Fixed axle of a scanner whose water-filled tyre rolls round an ultrasonic array. Stations are in mm from the middle, right positive.

- Array: 60 x 14 x 12, two M3 threads in its back at ±20. Face 4.5 below the axis and parallel to it. Its cable, 3 mm core, leaves at the left and needs 7.5 mm to bend on fitting. Potting resin then fills this room and the first 8 mm of the cable's bore, and keeps the water in.
- Right: seal track 18 mm at 41 to 44; bearing 15 x 24 x 5 from 45.
- Left: seal track 25 mm at -40 to -44; bearing 25 x 32 x 4 from -46 to -50.
- The wheel must slide off at the right, past the array.
- Saddles of 13 mm at 53 to 63, both sides.
- Right end: knob of 10 mm bore; M5 filling nipple with O-ring 5 x 1; 3 mm check ball. At 1 bar, at most 6 ml/s into a tyre that is at 0.2 bar.
- Left end: cable elbow of 11 mm bore.
- 25 N on the wheel. 150 a year.

Strength doesn't size this part: each bearing loads it 10 mm from its saddle, so 12.5 N make 0.13 N m. The array and the way off for the wheel do.

The belly is 24.4 mm, just under the left bearing's 25 mm bore, and everything to its right is smaller. A 27 mm shoulder stops that bearing on its outer side.

The array screws onto the milled floor of a 14.2 mm wide pocket, which sets its face parallel to the axis. The pocket is 7.5 mm longer at the cable's end. Below, the belly is cut flat 4 mm under the axis, so the face stands 0.5 mm proud and holds no bubble.

A 6.5 mm bore leads the cable out at the left. From the right a 4.2 mm bore holds the check valve, and a 0.8 mm cross hole inside the seal throttles the water. The hole is 6.9 mm long and flows as a short tube, with a coefficient of about 0.8. With 0.2 bar in the tyre it passes up to 0.503 mm² x 0.8 x 12.6 m/s = 5.1 ml/s. A 1 mm hole would pass 0.785 mm² x 0.8 x 12.6 m/s = 7.9 ml/s, 1.9 over the limit.

316 is turned and then milled. It stays clean in water and under the seal lips without a coating.

CAD program (CadQuery, mm):

```python
"""Axle, drawn along Z with +Z to the right and +Y up. Two screws draw the array onto the floor of its pocket. The belly is cut away below, so that no bubble stays under the array's face."""

import cadquery as cq

BEARING_AT = 45
BEARING = (15, 24, 5)
SEAL_AT = 41
SEAL = (18, 24, 3)
BIG_BEARING_AT = 46
BIG_BEARING = (25, 32, 4)
BIG_TRACK_AT = 38.2
LEFT_FACE = BIG_BEARING_AT + BIG_BEARING[2]
SNAP_RING, SNAP_GROOVE_W = (24.2, 27.2, 1.2), 1.3  # SW 25, inboard of the inner ring
HUB_END, SHIM = BEARING_AT + BEARING[2], (15.1, 18, 0.5)  # the shim keeps the circlip's lugs off the outer ring
CLIP_AT, CLIP_D, CLIP_W = HUB_END + SHIM[2], 14.3, 1.1  # DIN 471
BELLY_D, BELLY_END, SHOULDER_D, COLLAR_END = 24.4, 38, 27, 52.8
SADDLE_D, JOURNAL_END, STUB_D, STUB_END, STUB_FLAT = 13, 63.5, 10, 69.4, 4.3
CABLE_BORE = 6.5
WIRE_ROOM = 7.5
ARRAY_L, ARRAY_W, ARRAY_H, ARRAY_FACE, ARRAY_PROUD = 60, 14, 12, -4.5, 0.5  # 27 of sound path
ARRAY_SCREWS = (-20, 20)
ARRAY_SCREW_SEAT = 11.4
VALVE_END = 38.4
VALVE_D = 4.2
OUTLET_AT, OUTLET_D = 39.8, 0.8  # the throttle: it passes up to 5.1 ml/s; at 1 it would pass 7.9
NIPPLE_SEAT = 61
NIPPLE_SEAL = (7, 1.4)
LAND_HOLE, LEAD_IN_ROOM = 5.5, 1.5  # the plain bore ahead of the nipple's thread: diameter, length
ELBOW_STUB_D = 11
ELBOW_FLOOR = 68.5
ELBOW_FLAT = 4.8
THREADS = {1.6: (0.35, 1.25, 1.8), 2: (0.4, 1.6, 2.2), 3: (0.5, 2.5, 3.4), 5: (0.8, 4.2, 5.5)}
SUNK_D = 6.72
SEAT_LOOSE = 0.02


def shaft_end(r, z, way, edge=0.3):
    """A chamfered corner: along the round face toward z, then onto the end face. way: +1 at an upper end."""
    return [(r, z - way * edge), (r - edge, z)]


def relief(r, groove, z):
    """A groove (radius, width) that ends at z; here the snap ring's."""
    return [(r, z - groove[1]), (groove[0], z - groove[1]), (groove[0], z)]


JOURNAL_R, SNAP_GROOVE = SADDLE_D / 2 - 0.02, (-BIG_BEARING_AT, SNAP_GROOVE_W - BIG_BEARING_AT)
JOURNAL = [(JOURNAL_R, COLLAR_END), (JOURNAL_R, JOURNAL_END)]
STUB_FLAT_AT, POCKET_ENDS = JOURNAL_END + 0.5, (-ARRAY_L / 2 - WIRE_ROOM, ARRAY_L / 2 + 0.3)
AXLE_SEAT_R, BIG_SEAT_R = (BEARING[0] - SEAT_LOOSE) / 2, (BIG_BEARING[0] - SEAT_LOOSE) / 2
AXLE_RIGHT = [(SHOULDER_D / 2, -LEFT_FACE), (BIG_SEAT_R, -LEFT_FACE), *relief(BIG_SEAT_R, (SNAP_RING[0] / 2, SNAP_GROOVE_W), SNAP_GROOVE[1]),
              (BIG_SEAT_R, SNAP_GROOVE[1]), (BIG_SEAT_R, -BIG_TRACK_AT), (BELLY_D / 2, POCKET_ENDS[0]),
              *shaft_end(BELLY_D / 2, BELLY_END, 1, 1), (SEAL[0] / 2, BELLY_END), (SEAL[0] / 2, SEAL_AT + SEAL[2]), (SEAL[0] / 2 - 0.3, BEARING_AT),
              (AXLE_SEAT_R, BEARING_AT), (AXLE_SEAT_R, CLIP_AT), (CLIP_D / 2, CLIP_AT), (CLIP_D / 2, CLIP_AT + CLIP_W), (AXLE_SEAT_R, CLIP_AT + CLIP_W),
              *shaft_end(AXLE_SEAT_R, COLLAR_END, 1), *JOURNAL, (STUB_D / 2 - 0.015, JOURNAL_END), *shaft_end(STUB_D / 2 - 0.015, STUB_END, 1)]
AXLE_LEFT = [*shaft_end(SHOULDER_D / 2, COLLAR_END, 1), *JOURNAL, (ELBOW_STUB_D / 2 - 0.015, JOURNAL_END), *shaft_end(ELBOW_STUB_D / 2 - 0.015, ELBOW_FLOOR, 1)]
NIPPLE_PLAIN = STUB_END - NIPPLE_SEAL[1]
NIPPLE_THREAD_START, NIPPLE_THREAD_END = NIPPLE_PLAIN - LEAD_IN_ROOM, NIPPLE_SEAT - 1.5
POCKET_W, POCKET_FLOOR = ARRAY_W + 0.2, ARRAY_FACE + ARRAY_H
FLAT_ENDS, FLAT_AT, SCREW_FLAT = (POCKET_ENDS[0], POCKET_ENDS[1] + 3), ARRAY_FACE + ARRAY_PROUD, 8


def block(width, ends, y0, y1):
    """A block along the axle, from y0 up to y1."""
    return (
        cq.Workplane("XY")
        .box(width, y1 - y0, ends[1] - ends[0], centered=(True, False, False))
        .translate((0, y0, ends[0]))
    )


axle = (
    cq.Workplane("XZ")
    .polyline([(0, -ELBOW_FLOOR), *[(r, -z) for r, z in reversed(AXLE_LEFT)], *AXLE_RIGHT, (0, STUB_END)])
    .close()
    .revolve(360, (0, 0, 0), (0, 1, 0))
    .cut(block(SHOULDER_D, FLAT_ENDS, -BELLY_D, FLAT_AT))
    .cut(block(POCKET_W, POCKET_ENDS, -BELLY_D, POCKET_FLOOR).edges("|Y").fillet(3.2))
)
for z in ARRAY_SCREWS:
    axle = axle.cut(block(SHOULDER_D, (z - SCREW_FLAT / 2, z + SCREW_FLAT / 2), ARRAY_SCREW_SEAT, BELLY_D))

# cable bore, from the elbow's end into the pocket
axle = (
    axle.copyWorkplane(cq.Workplane("YX", origin=(0, 0, -ELBOW_FLOOR)))
    .cskHole(CABLE_BORE, CABLE_BORE + 1, 90, depth=ELBOW_FLOOR - ARRAY_L / 2)
)

# valve and nipple bores, from the stub's end
for d, end in ((VALVE_D, VALVE_END), (5, NIPPLE_THREAD_END), (LAND_HOLE, NIPPLE_THREAD_START), (NIPPLE_SEAL[0], NIPPLE_PLAIN)):
    axle = axle.copyWorkplane(cq.Workplane("XY", origin=(0, 0, STUB_END))).hole(d, STUB_END - end)

# flats on the stubs
for centre in ((0, -STUB_FLAT - 1, STUB_FLAT_AT + 4.5), (0, ELBOW_FLAT + 1, -STUB_FLAT_AT - 4.5)):
    axle = axle.cut(cq.Workplane("XY").box(STUB_D, 2, 9).translate(centre))

# outlet
axle = (
    axle.copyWorkplane(cq.Workplane("YZ", origin=(SEAL[0] / 2, 0, OUTLET_AT)))
    .hole(OUTLET_D, (SEAL[0] - VALVE_D) / 2 + 0.5)
)

# array screws
axle = (
    axle.copyWorkplane(cq.Workplane("ZX", origin=(0, ARRAY_SCREW_SEAT, 0)))
    .pushPoints([(z, 0) for z in ARRAY_SCREWS])
    .cskHole(THREADS[3][2], SUNK_D, 90, depth=ARRAY_SCREW_SEAT - POCKET_FLOOR + 1)
)

result = axle
```
